This part closes the rod end of an electric cylinder, guides the rod, and takes the blow if the piston overruns.

Datum: the barrel's end face, with positive distances outward.

- Barrel: 75 mm square with 10 mm corner radii; a 64 mm bore, 19 mm deep; four M6 threads, 16 mm deep, on a 56.5 mm square.
- Rod: 45 mm.
- Bought bush, 45 x 50 x 20 mm, and rod wiper, 45 x 55 x 7 mm, both pressed in. The wiper goes outermost.
- Buffer ring, 47 mm inside and 57 mm outside: must be met at -18 mm.
- Worst blow: 22 kN outward.
- The rod's fork, 50 mm square, comes to within 28 mm of the barrel's end.
- Laboratory dust; 360 a year.

Rod and barrel must share an axis, so the bush seat and the spigot that enters the barrel are turned in one chucking. The outside is then milled to the barrel's square. 6061-T6 suits both steps.

The 63.9 mm spigot is 18 mm long, and its end face, together with the bush's, is what the buffer meets. The bush starts flush with that face in a 50 mm bore and runs 2 mm past the barrel's end. A 1 mm lip separates it from the wiper's 55 mm seat.

That lets the flange be only 10 mm thick, well inside the 28 mm that the fork leaves.

Four M6 screws sit in counterbores 6 mm deep, with 4 mm of metal under their heads. At 22 kN each carries 5.5 kN, or 274 MPa, which class 8.8 carries with room to spare.

The part in CadQuery (millimetres):

```python
"""Front cap."""

import cadquery as cq

EDGE = 0.5
CLEAR = {3: 3.4, 4: 4.5, 5: 5.5, 6: 6.6, 8: 9}
BARREL_W = 75
BARREL_R = 10
BARREL_SQUARE = 56.5
REGISTER_D = 64
BORE_PLAY = 0.1
CAP_SPIGOT = 18
CAP_T, ROD_D = 10, 45
BUSH = (ROD_D, 50, 20)
WIPER_D = 55
WIPER_L = 7
COUNTERBORE = 11
CAP_SCREW_SEAT = 6

# Flange and register spigot
body = (
    cq.Workplane("XY")
    .rect(BARREL_W, BARREL_W)
    .extrude(CAP_T)
    .edges("|Z")
    .fillet(BARREL_R + 0.5)
    .faces("<Z")
    .workplane()
    .circle((REGISTER_D - BORE_PLAY) / 2)
    .extrude(CAP_SPIGOT)
    .faces("<Z")
    .edges()
    .chamfer(1)
)

# Rod clearance, with the bush seat below and the wiper seat above
body = (
    body.faces("<Z")
    .workplane()
    .hole(BUSH[1], BUSH[2])
    .faces(">Z")
    .workplane()
    .hole(ROD_D + 3)
    .faces(">Z")
    .workplane()
    .hole(WIPER_D, WIPER_L)
)
body = body.faces("<Z").edges(cq.selectors.RadiusNthSelector(0)).chamfer(EDGE)
body = body.faces(">Z").edges("%CIRCLE").edges(cq.selectors.RadiusNthSelector(-1)).chamfer(EDGE)

# Cap screws
result = (
    body.faces(">Z")
    .workplane()
    .rarray(BARREL_SQUARE, BARREL_SQUARE, 2, 2)
    .cboreHole(CLEAR[6], COUNTERBORE, CAP_SCREW_SEAT)
)
```
